- Hangs a small air gripper from a robot's frame and feeds it air at up to 8 bar. Datum: the top face of the gripper's aluminium body, z up.
- Above: a plate 5 to 10 thick with a 10.2 hole, then a lock nut M10 x 1, 4 thick. It is set to 12 N m, sometimes 20 N m, which pulls with 8 or 13.3 kN.
- At the top: a hose fitting with an M5 x 0.8 thread, 4.5 long, sealed by a flat washer of 8.2 mm.
- Below: a hole tapped M8 x 0.75 to z -17, then 7.25 wide to z -18.2. An O-ring 4 x 1.5 lies on its floor, round a 2 mm airway, and needs about 20% squeeze. High-strength threadlocker holds the M8 thread, so that undoing the lock nut does not unscrew it.
- It must be screwed in with a hand tool that leaves both outer threads untouched.
- 1,000 pieces a year, used indoors at up to 50 °C.

The nut's pull decides the material. It passes through the relief above the foot's thread, 7 mm across with a 2 mm airway: 35 mm². That gives 230 MPa at 12 N m and 380 MPa at 20 N m. Bar of 42CrMo4, bought tempered, yields at 900 MPa and can be turned as it comes. The relief has a full radius of 0.75 to keep its notch mild. Blackening protects the steel indoors.

The M10 x 1 part is 15 long, enough for a 10 mm plate and the 4 mm nut, with a 0.7 chamfer.

The foot is 17 long. Its shoulder stops on the body, which leaves 1.2 mm for the O-ring, a squeeze of 20%. No clamping load reaches the ring. The tip is plain and 7 mm across, so no thread touches the rubber.

A 3 mm hexagon socket is broached below the M5 port, so the key goes in through the port.

The part in build123d (millimetres):

```python
"""Shank."""

from build123d import *

RIM = 0.2  # small chamfer round the shoulder
AIRWAY_D = 2
SHANK_D = 10
SHANK_L = 15
SHANK_CHAMFER = 0.7
FOOT_D = 8
FOOT_L = 17  # engages 1.8 diameters, down into the full body; it is tapped as deep
FOOT_RELIEF_D, FOOT_RELIEF_R = 7, 0.75  # full radius; 35 mm2, 230 MPa at the lock nut's 12 N m and 380 MPa at 20 N m
FOOT_TIP_L = 1.2  # plain, of the relief's diameter; it presses the seal
PORT_D, PORT_PITCH = 5, 0.8  # air port M5, ISO 16030
PORT_MOUTH_D = 5.3
PORT_TAP_DEPTH = 5.5
PORT_DEPTH = 7
SHANK_KEY = 3  # socket for an ISO 2936 key under the port
SHANK_KEY_DEPTH = 10.5
SHANK_PILOT_DEPTH = 12
FOOT_THREAD_END = FOOT_L - FOOT_TIP_L


def half_section(*points):
    """A face in the XZ plane through (radius, height) points."""
    with BuildSketch(Plane.XZ) as section:
        with BuildLine():
            Polyline(*points, close=True)
        make_face()
    return section.sketch


port_core, tip_r = (PORT_D - PORT_PITCH) / 2, FOOT_RELIEF_D / 2
with BuildPart() as shank:
    revolve(half_section(
        (AIRWAY_D / 2, -FOOT_L), (tip_r, -FOOT_L), (tip_r, -FOOT_THREAD_END), (FOOT_D / 2, FOOT_D / 2 - tip_r - FOOT_THREAD_END),
        (FOOT_D / 2, 0), (SHANK_D / 2 - RIM, 0), (SHANK_D / 2, RIM),
        (SHANK_D / 2, SHANK_L - SHANK_CHAMFER), (SHANK_D / 2 - SHANK_CHAMFER, SHANK_L), (AIRWAY_D / 2, SHANK_L),
    ), Axis.Z)
    with Locations((0, 0, -FOOT_RELIEF_R)):
        Torus(tip_r + FOOT_RELIEF_R, FOOT_RELIEF_R, mode=Mode.SUBTRACT)
    with Locations((0, 0, SHANK_L)):
        CounterSinkHole(PORT_D / 2, PORT_MOUTH_D / 2, PORT_TAP_DEPTH, counter_sink_angle=90)
        Hole(port_core, PORT_DEPTH)
        Hole(SHANK_KEY / 2, SHANK_PILOT_DEPTH)
    with BuildSketch(Plane.XY.offset(SHANK_L)):
        RegularPolygon(SHANK_KEY / 2, 6, major_radius=False)
    extrude(amount=-SHANK_KEY_DEPTH, mode=Mode.SUBTRACT)

result = shank.part
```
